- Front shell and five magnetic poles of a 6 mm two-phase stepper; carries 1.83 µWb.
- Datums: outer front face, axis, and the terminals' direction (0°, anticlockwise positive, seen from inside).
- Magnet: 2.9 mm across, turning, from 0.4 mm inward.
- Coil: 3.85 bore, 5.2 outside, from 0.40 to 2.25 mm.
- Inner yoke: disc of 5.46 mm from 2.30 to 2.55 mm. Its five poles lie midway between this part's, one of which stands at -9°. They narrow from 1.3 mm to 0.35 at their tips, 1.0 mm from the datum face.
- The yoke's ear, centred on 0°, reaches the can's outside between two edges at 45° either side of 0°, each passing 0.60 mm behind the axis. At 0° it is cut off square, 2.55 mm off the axis, but for a tab 1.1 mm wide.
- A terminal block, 3.3 mm wide, stands over the coil at 0°, from 2.55 mm off the axis outward.
- An identical rim meets this one at 2.55 mm; both are welded there, with the yokes.
- Bracket arm, laser welded on the front: slot 0.9 x 0.65 centred 2.0 mm out at -110°, round hole 0.65 at 2.1 mm and 171°.
- 2,000,000 a year.

The shell is also the flux path, so it is soft DC01, 0.25 mm, bought nickel plated, then blanked and drawn to 6.0 x 2.55 mm. The 5.5 mm inside fits over the yoke with 0.02 a side.

The claws are lanced from the floor and curved to a 3.2 mm bore, 0.15 mm off the magnet. Each is 1.3 mm wide at the root, tapers from 0.85 mm up and ends at 1.55 mm, 0.35 wide, so that it passes between the yoke's poles. Five roots carry 1.83 / (5 × 1.3 × 0.25) = 1.13 T, which this steel takes.

Between the claws the floor runs in to the bore. That leaves a land for two half-sheared pips, 0.6 mm across and 0.15 high, which locate the bracket.

The window for the terminals has two edges at right angles, so one cam punch cuts each half. Its stepped rim takes the yoke's ear and sets the angle. Five half-round gaps in the rim let laser spots reach cups and yokes together.

CAD program (CadQuery, mm):

```python
"""Front cup. Its floor reaches the bore between the claws, as a land for the pips and welds.

z runs inward from the outer front face. The terminals' direction, 0 degrees in the brief, lies here at 45 degrees, midway between +x and +y.
"""

import cadquery as cq

CAN_D = 6.0
CUP_L = 2.55
IRON_T = 0.25  # sheet of the cups and yokes
CUP_CORNER = 0.5
WINDOW_TURN, WINDOW_EDGE = 45, 0.53
NOTCH_EDGE = -0.62  # the rim is stepped from here to the window, for the inner yoke's ear
WELD_D = 0.7  # half-round gap in each rim, at whose ends laser spots take both cups and both inner yokes
WELD_COUNT, WELD_PITCH = 5, 50
TERMINAL_LEAN = 20  # the first pip, for the bracket's slot, lies 90 degrees and this from the terminals
CAN_R, CAN_L = CAN_D / 2, 2 * CUP_L
WELD_ANGLES = [270 - WINDOW_TURN + (k - (WELD_COUNT - 1) / 2) * WELD_PITCH for k in range(WELD_COUNT)]
CLAWS = 5
STEP = 360 / (4 * CLAWS)
STATOR_BORE = 3.2
CLAW_H, CLAW_SHOULDER, CLAW_ROOT_W, CLAW_TIP_W = 1.55, 0.85, 1.3, 0.35
CLAW_BEND = IRON_T / 2
RELIEF_D = 4.2  # between the claws' roots
CLAW_KNEE = IRON_T + CLAW_BEND
OUTER_CLAW_ANGLE = 90 - STEP / 2  # turning the second half over sets it one step from the first
CUP_CLAW_ANGLE = OUTER_CLAW_ANGLE - WINDOW_TURN
EAR_Y = 2.55
PIP_H, PIP_CHAMFER = 0.15, 0.04  # half sheared
CUP_PIP_D = 0.6
CUP_PIP_AT = 2.1
CUP_PIP_ANGLES = (-TERMINAL_LEAN, OUTER_CLAW_ANGLE + 180)
LEAD_IN = 0.1


def turned(body, angle):
    """The body turned about the can's axis."""
    return body.rotate((0, 0, 0), (0, 0, 1), angle)


def claw():
    """One pole claw on +x, bent up from its plate and curved to the bore."""
    bore, foot, root = STATOR_BORE / 2, RELIEF_D / 2 + LEAD_IN, CLAW_ROOT_W / 2
    ring = (
        cq.Workplane("YZ")
        .moveTo(foot, 0)
        .lineTo(foot, IRON_T)
        .lineTo(bore + CLAW_KNEE, IRON_T)
        .tangentArcPoint((-CLAW_BEND, CLAW_BEND))
        .lineTo(bore + IRON_T, CLAW_H)
        .lineTo(bore, CLAW_H)
        .lineTo(bore, CLAW_KNEE)
        .tangentArcPoint((CLAW_KNEE, -CLAW_KNEE))
        .close()
        .revolve(360, (0, 0, 0), (0, 1, 0))
    )
    taper = (
        cq.Workplane("YZ")
        .polyline([(-root, 0), (root, 0), (root, CLAW_SHOULDER), (CLAW_TIP_W / 2, CLAW_H), (-CLAW_TIP_W / 2, CLAW_H), (-root, CLAW_SHOULDER)])
        .close()
        .extrude(CAN_R)
    )
    return ring.intersect(taper)


def pole_hole(diameter, first_claw):
    """The opening in a plate: a round hole, lanced on to the claws' roots."""
    lance = (
        cq.Workplane("XY")
        .box(CAN_R, CLAW_ROOT_W, IRON_T, centered=(False, True, False))
        .intersect(cq.Workplane("XY").circle(RELIEF_D / 2).extrude(IRON_T))
    )
    hole = cq.Workplane("XY").circle(diameter / 2).extrude(IRON_T)
    for k in range(CLAWS):
        hole = hole.union(turned(lance, first_claw + k * 360 / CLAWS))
    return hole


def pip(diameter):
    """The peg that a half shear puts under a plate."""
    return cq.Workplane("XY").circle(diameter / 2).extrude(-PIP_H).faces("<Z").edges().chamfer(PIP_CHAMFER)


def drawn_cup(hole_d, pip_angles):
    """A cup with its claws and pips, before its wall is cut."""
    pole = claw()
    peg = pip(CUP_PIP_D).translate((CUP_PIP_AT, 0, 0))
    dent = cq.Workplane("XY", origin=(CUP_PIP_AT, 0, IRON_T - PIP_H)).circle(CUP_PIP_D / 2).extrude(PIP_H)
    cup = (
        cq.Workplane("XY")
        .circle(CAN_R)
        .extrude(CUP_L)
        .faces("<Z")
        .edges()
        .fillet(CUP_CORNER)
        .faces(">Z")
        .shell(-IRON_T)
        .cut(pole_hole(hole_d, CUP_CLAW_ANGLE))
    )
    for k in range(CLAWS):
        cup = cup.union(turned(pole, CUP_CLAW_ANGLE + k * 360 / CLAWS))
    for angle in pip_angles:
        cup = cup.union(turned(peg, angle - WINDOW_TURN)).cut(turned(dent, angle - WINDOW_TURN))
    return cup


hole_d = STATOR_BORE
pip_angles = CUP_PIP_ANGLES

cup = drawn_cup(hole_d, pip_angles)
for edge, z in ((WINDOW_EDGE, IRON_T), (NOTCH_EDGE, CUP_L - IRON_T)):  # window, and the notches beside it
    core = cq.Workplane("XY", origin=(0, 0, z)).circle(RELIEF_D / 2).extrude(CUP_L)
    opening = cq.Workplane("XY", origin=(edge, edge, z)).box(CAN_D, CAN_D, CUP_L, centered=False).cut(core)
    cup = cup.cut(opening)

flat = cq.Workplane("XY", origin=(0, EAR_Y, 0)).box(CAN_D, CAN_D, CAN_L, centered=(True, False, True))
cup = cup.cut(turned(flat, -WINDOW_TURN))

weld = cq.Workplane("YZ", origin=(CAN_R, 0, CUP_L)).circle(WELD_D / 2).extrude(2 * IRON_T, both=True)
for angle in WELD_ANGLES:
    cup = cup.cut(turned(weld, angle))

result = cup
```
